Two access lids, one on each side, cover the electrics in the front of a robot's deck. A drive screw runs down the middle under a slot that must stay open for a moving bracket.

Measure x from the centre plane and y forward from the seam with the rear lids.

- The deck's side plate carries a rubber gasket from x = 185 to 210.
- The slot is 44 mm wide and ends at y = 185. Rubber lips made for 3 mm sheet clip onto its edges.
- A cross wall supports the lid from below at y = 212.5 to 232.5.
- The nose cover begins at y = 315.5.
- The carriage that bears the moving bracket passes 4 mm above the lids.

The lids see rain, grit and an occasional hand or tool. They come off for every electrical repair. We need 24 a year, and I would like one part number for both sides.

One part number means a flat part that works either way up. The lid is plain 3 mm 5052-H32 sheet, laser-cut, with no bends or countersinks and its edges broken on both faces. Turned over, the right lid is the left lid.

The 3 mm is what the clip-on lips are made for. The inner edge follows the slot at x = 22 up to y = 185. From there a tongue runs in to 0.25 mm from the centre plane, so the pair closes the deck ahead of the slot with a 0.5 mm seam. The same 0.5 mm is left toward the rear lid and the nose cover. A peelable bead of sealant keeps the rain out of all these seams, and is laid anew whenever a lid has been off.

Three M5 button screws at x = 197.5 press the outer edge onto the middle of the gasket, at y = 25, 157.5 and 290. Their heads are 2.75 mm high and pass under the carriage with 1.25 mm to spare. The cross wall carries the front of the sheet. Behind it the inner edge hangs 163 mm free of the side plate: a hand's 100 N on the rear corner bends it down about 8 mm. At some 70 N/mm2, against a yield of 160, it springs back, but the bead there must then be looked over. Three screws are also few enough for a lid that comes off often.

The part in CadQuery (millimetres):

```python
"""Front lid, drawn as the right one. The pair lies over the contactor, the converter and the controller board.
The seam with the rear lids, the brief's y = 0, is at y = 255 here; the lid's underside is at z = 562."""

import cadquery as cq

DECK_X = 210
DECK_TOP = 562
SIDE_T = 25
LID_T = 3
NOSE_COVER_Y = 570
LID_SEAM_Y, SEAM = 255, 0.5  # the rear lids come off with the carriage at its front stop, these with it in the middle
LID_SLOT, LID_SLOT_Y = 44, (-555, 440)
BOLT_HOLE = 5.5  # M5 clearance

EDGE_X = DECK_X - SIDE_T / 2
FRONT_LID_BOLTS = [(EDGE_X, y) for y in (LID_SEAM_Y + 25, (LID_SEAM_Y + NOSE_COVER_Y) / 2, NOSE_COVER_Y - 25)]

w, front = LID_SLOT / 2, LID_SLOT_Y[1]
lid = (
    cq.Workplane("XY", origin=(0, 0, DECK_TOP))
    .polyline([
        (w, LID_SEAM_Y + SEAM),
        (DECK_X, LID_SEAM_Y + SEAM),
        (DECK_X, NOSE_COVER_Y),
        (SEAM / 2, NOSE_COVER_Y),
        (SEAM / 2, front),
        (w, front),
    ])
    .close()
    .extrude(LID_T)
    .faces(">Z")
    .workplane(origin=(0, 0, DECK_TOP + LID_T))
    .pushPoints(FRONT_LID_BOLTS)
    .hole(BOLT_HOLE)
)

result = lid
```
